A ball-spline shaft, 13 mm in diameter with four ball grooves, forms the inner half of a robot's telescopic tool drive. Its upper end needs a fork for a universal joint, joined for good. The shaft ends 19 mm from the centre of the joint's cross and can be drilled to order. The cross is 18.6 mm wide, and two of its four pins, pressed into it through this fork's ears, run in needle cups 10 mm in diameter and 6.5 long; their axis must lie midway between two ball grooves, or the two joints' speed errors won't cancel. When the telescope is pushed shut, its outer part comes within 44 mm of the cross's centre. Torque reverses, up to 34 N m. The joint bends up to 43° at work and 48° at the robot's stops. We need 100 a year.

A clamp would take room and could slip round, and this joint never has to come apart, so I press the yoke on. The socket is 18 mm deep and 0.03 mm tight. In steel that gives about 200 MPa of contact pressure; with friction of 0.08 and a fifth of the surface lost to the grooves, it carries about 60 N m against 34. A jig sets the ears to the grooves during pressing.

A 5 mm coiled spring pin through yoke and shaft secures the fit. Its holes are simply drilled, and the coil takes up a small offset between them. The barrel stays at 32 mm past the pin, so that 30 mm of pin lie wholly inside. Then it tapers to 27 mm and ends at 37 mm, 7 short of the telescope's outer part.

The ears are 19 mm apart, 14 wide and 6.5 thick, the full length of a cup. It is turned with its socket from 42CrMo4, then forked, and nickel-plated.

CAD program (FreeCAD, mm):

```python
"""Shaft yoke. Pressed on the spline shaft, in a jig that clocks the ears' bores to the ball grooves. The fit carries 60 N m; a spring pin secures it.
Z = 0 is the centre of the cross, and Z points down the shaft: the yoke is built upside down."""

import math

import FreeCAD as App
import Part
from FreeCAD import Vector

LEAD = 0.5
YOKE_D, YOKE_GAP, YOKE_EAR, YOKE_FLOOR, YOKE_FILLET, GAP_FILLET = 32, 19, 14, 17, 4.5, 3  # a joint bends 53 degrees
CROSS_CUP = (6.02, 10, 6.5)
SHAFT_HUB, SHAFT_TAPER, SHAFT_YOKE_END, SHAFT_SOCKET_FLOOR, SHAFT_PRESS = 27, (32, 34.5), 37, 19, 0.03
SHAFT_PIN, SHAFT_PIN_Z = (5, 30), 26  # a spring pin in drilled holes, H12: it bears 0.1 of offset between yoke and shaft
TUBE_YOKE_END = 55
SPLINE_D = 13


def pocket(d, depth, top):
    return Part.makeCylinder(d / 2, depth, Vector(0, 0, top - depth))


def lead_in(d, top, size=LEAD):
    return Part.makeCone(d / 2, d / 2 + size, size, Vector(0, 0, top - size))


def cross_hole(d, z):
    """A bore along X, through all."""
    return Part.makeCylinder(d / 2, 2 * YOKE_D, Vector(-YOKE_D, 0, z), Vector(1, 0, 0))


def ear_outline():
    """A yoke seen along its pins."""
    def at(y, z):
        return Vector(-YOKE_D, y, z)

    r = YOKE_EAR / 2
    side = YOKE_D / 2 + 2
    top = YOKE_FLOOR + TUBE_YOKE_END
    y, z = r + YOKE_FILLET, YOKE_FLOOR - YOKE_FILLET  # the fillet's centre
    mid = YOKE_FILLET * math.sqrt(0.5)
    edges = [
        Part.Arc(at(-r, 0), at(0, -r), at(r, 0)).toShape(),
        Part.LineSegment(at(r, 0), at(r, z)).toShape(),
        Part.Arc(at(r, z), at(y - mid, z + mid), at(y, YOKE_FLOOR)).toShape(),
        Part.LineSegment(at(y, YOKE_FLOOR), at(side, YOKE_FLOOR)).toShape(),
        Part.LineSegment(at(side, YOKE_FLOOR), at(side, top)).toShape(),
        Part.LineSegment(at(side, top), at(-side, top)).toShape(),
        Part.LineSegment(at(-side, top), at(-side, YOKE_FLOOR)).toShape(),
        Part.LineSegment(at(-side, YOKE_FLOOR), at(-y, YOKE_FLOOR)).toShape(),
        Part.Arc(at(-y, YOKE_FLOOR), at(-y + mid, z + mid), at(-r, z)).toShape(),
        Part.LineSegment(at(-r, z), at(-r, 0)).toShape(),
    ]
    return Part.Face(Part.Wire(edges))


def gap():
    """The room between a yoke's ears."""
    room = Part.makeBox(YOKE_GAP, 2 * YOKE_D, 40, Vector(-YOKE_GAP / 2, -YOKE_D, YOKE_FLOOR - 40))
    along_y = [e for e in room.Edges if e.BoundBox.YLength > YOKE_D]
    return room.makeFillet(GAP_FILLET, along_y)


def fork(blank):
    """Cuts two ears from a yoke's blank, with their bores along X."""
    ears = blank.common(ear_outline().extrude(Vector(2 * YOKE_D, 0, 0)))
    return ears.cut(gap()).cut(cross_hole(CROSS_CUP[1], 0))


def yoke_blank(hub, taper, end, bore, floor):
    """Turned: the barrel that the ears are cut from, and a hub with its socket."""
    tip = -YOKE_EAR / 2 - LEAD
    barrel = Part.makeCylinder(YOKE_D / 2, taper[0] - tip, Vector(0, 0, tip))
    cone = Part.makeCone(YOKE_D / 2, hub / 2, taper[1] - taper[0], Vector(0, 0, taper[0]))
    neck = Part.makeCylinder(hub / 2, end - taper[1], Vector(0, 0, taper[1]))
    blank = barrel.fuse(cone).fuse(neck).removeSplitter()
    return blank.cut(pocket(bore, end - floor, end)).cut(lead_in(bore, end))


def shaft_yoke_blank():
    blank = yoke_blank(SHAFT_HUB, SHAFT_TAPER, SHAFT_YOKE_END, SPLINE_D - SHAFT_PRESS, SHAFT_SOCKET_FLOOR)
    rim = [
        e for e in blank.Edges
        if isinstance(e.Curve, Part.Circle)
        and abs(e.Curve.Radius - SHAFT_HUB / 2) < 1e-4
        and abs(e.Curve.Center.z - SHAFT_YOKE_END) < 1e-4
    ]
    return blank.Solids[0].makeChamfer(LEAD, rim)


yoke = fork(shaft_yoke_blank())
yoke = yoke.cut(cross_hole(SHAFT_PIN[0], SHAFT_PIN_Z))

result = yoke.removeSplitter()
Part.show(result)
```
